Hold a ball bearing's outer ring in its housing so that the shaft can't move inward. The thrust is up to 200 N; take no help from the spring at the other bearing.

The housing is a cast hub. From its end face the bearing, 47 outside, stands 0.1 proud. Four M4 threads, 10 deep, lie on a 58 circle at 45° to the centre lines, in lobes that reach a radius of 34. You may press on the outer ring only, between 41 and 47 diameter; inside that lie the thin shield, and the inner ring, which turns with a 25.8 shaft. Rotor blades sweep past 11.5 mm from the hub's face, and the bolt heads with their washers need 4 of that.

It goes over the shaft before the bearing does. Oily air, some condensation. Yearly need: 3,000.

A flat ring is enough, because the bearing stands 0.1 proud of the hub: tightening the bolts presses on the bearing first and takes up all play. Only a bearing at the bottom of its width tolerance, 0.12 under nominal, would lie 0.02 below the hub and could slide that far, which is less than the play between its own rings.

The bore is 41, so the ring bears on the full 3 mm land of the outer ring and stays clear of everything that turns. It also passes easily over the shaft. The outside is 68, level with the lobes, and four 4.5 holes lie on the 58 circle.

Thrust puts 50 N on each bolt, 7 from the bearing's land. On a quarter of the bolt circle less its hole, 41 wide and 2.5 thick, that is 350/43 = 8 MPa, trivial for S355. Tightening bends the ring more: it tilts over the bearing's rim until its outside meets the lobes, 0.1 lower and 10.5 further out. That tilt of 0.0095 strains the edge of the bore by 0.0095 × 1.25/20.5 = 0.058%, or about 120 MPa, a third of what S355 bears. Under the bolt heads the ring is then still 0.05 clear of the lobes; if hard tightening makes it yield there, it can sag no further than that, and still holds the bearing. With bolt heads and washers the stack is 6.5 high and leaves 5 to the blades.

Flat steel at this volume is laser cut, then tumbled to remove burrs that could drop into the bearing, and zinc plated against condensation.

The part in build123d (millimetres):

```python
"""Bearing cap."""

from build123d import *

CLEAR = {2.5: 2.9, 4: 4.5, 5: 5.5, 6: 6.6}
SHOULDER_D = 41
CAP_D = 68
CAP_T = 2.5
CAP_PCD = 58
CAP_TURN = 45


def turned(points, blends=(), radius=2):
    """A solid of revolution about z through (r, z) points, rounded at the blends."""
    with BuildPart() as part:
        with BuildSketch(Plane.XZ) as sketch:
            Polygon(*points, align=None)
            if blends:
                fillet([sketch.vertices().sort_by_distance(p)[0] for p in blends], radius)
        revolve(axis=Axis.Z)
    return part.part


def ring(bore, outside, height):
    return turned([(bore / 2, 0), (outside / 2, 0), (outside / 2, height), (bore / 2, height)])


with BuildPart() as cap:
    add(ring(SHOULDER_D, CAP_D, CAP_T))
    with PolarLocations(CAP_PCD / 2, 4, CAP_TURN):
        Hole(CLEAR[4] / 2)

result = cap.part
```
